When a flush door lock is released, its folded handle has to rise by itself to 45°, so that a hand can get behind it. This spring does the lifting.

Positions are from the axis of the hinge pin, with the handle folded.
- It sits round the 4 mm hinge pin, in a slot 8.6 mm wide.
- It pushes on the floor of a fork, 6 mm below the axis, and on the slot's ceiling, 6.8 mm above it. Both lie toward the handle's free end; from the axis the floor runs 11.8 mm that way and the ceiling over 15 mm.
- With the door lying flat, the handle's weight needs about 0.06 N m folded and 0.04 N m at 45°.
- It stays folded for months at a time, in a cabinet that may see salt air.
- 100,000 a year.

Lifting about a pin inside a narrow slot suits a torsion spring, wound from stainless spring wire so that it needs no plating.

Wire of 1.2 mm in coils of 7.6 mm mean diameter leaves 6.4 mm inside, clear of the 4 mm pin. About 5.4 turns are 8 mm wide and fit the 8.6 mm slot. The legs, 10.5 and 12 mm long, both point toward the handle's free end and spread by 9° and 12°, so that their tips touch floor and ceiling.

The rate is 190,000 x 1.2⁴ / (64 x 7.6 x 5.4) = 150 N mm per radian. Wound with 28° of preload at the raised position, it gives about 0.07 N m there and 0.19 N m folded, both above the handle's weight. Folded, the wire sees about 1,100 MPa, which is high but usual for hard-drawn stainless spring wire.

The model, in FreeCAD:

```python
"""Handle spring, drawn as loaded with the handle folded. Wind it with its legs 73 degrees further apart: 45 of lift and 28 of preload."""

from math import cos, radians, sin

import FreeCAD as App
import Part
from FreeCAD import Vector

coil_r = 3.8
coil_wire = 1.2
coil_pitch = 1.25
coil_turns = 5
upper_leg, lower_leg = (12, 12), (10.5, 9)  # length and spread of its legs
coil_wrap = 360 * coil_turns + 180 - upper_leg[1] - lower_leg[1]


def coil_path():
    """Lower leg, coils and upper leg of the torsion spring, about the hinge."""
    width, start = coil_pitch * coil_wrap / 360, radians(lower_leg[1])
    helix = Part.makeHelix(coil_pitch, width, coil_r)
    helix.Placement = App.Placement(
        Vector(-width / 2, 0, 0),
        App.Rotation(
            Vector(0, sin(start), -cos(start)),
            Vector(0, cos(start), sin(start)),
            Vector(1, 0, 0),
            "ZXY",
        ),
    )
    coils = helix.Edges[0]
    lower, upper = (
        Vector(0, -cos(radians(a)), side * sin(radians(a))) * length
        for (length, a), side in ((lower_leg, -1), (upper_leg, 1))
    )
    first, last = coils.valueAt(coils.FirstParameter), coils.valueAt(coils.LastParameter)
    return [Part.makeLine(first + lower, first), coils, Part.makeLine(last, last + upper)]


edges = coil_path()
path = Part.Wire(edges)

leg = edges[0]
section = Part.Circle(
    leg.valueAt(leg.FirstParameter), leg.tangentAt(leg.FirstParameter), coil_wire / 2
)
profile = Part.Wire([section.toShape()])

result = path.makePipeShell([profile], True, False)
Part.show(result)
```
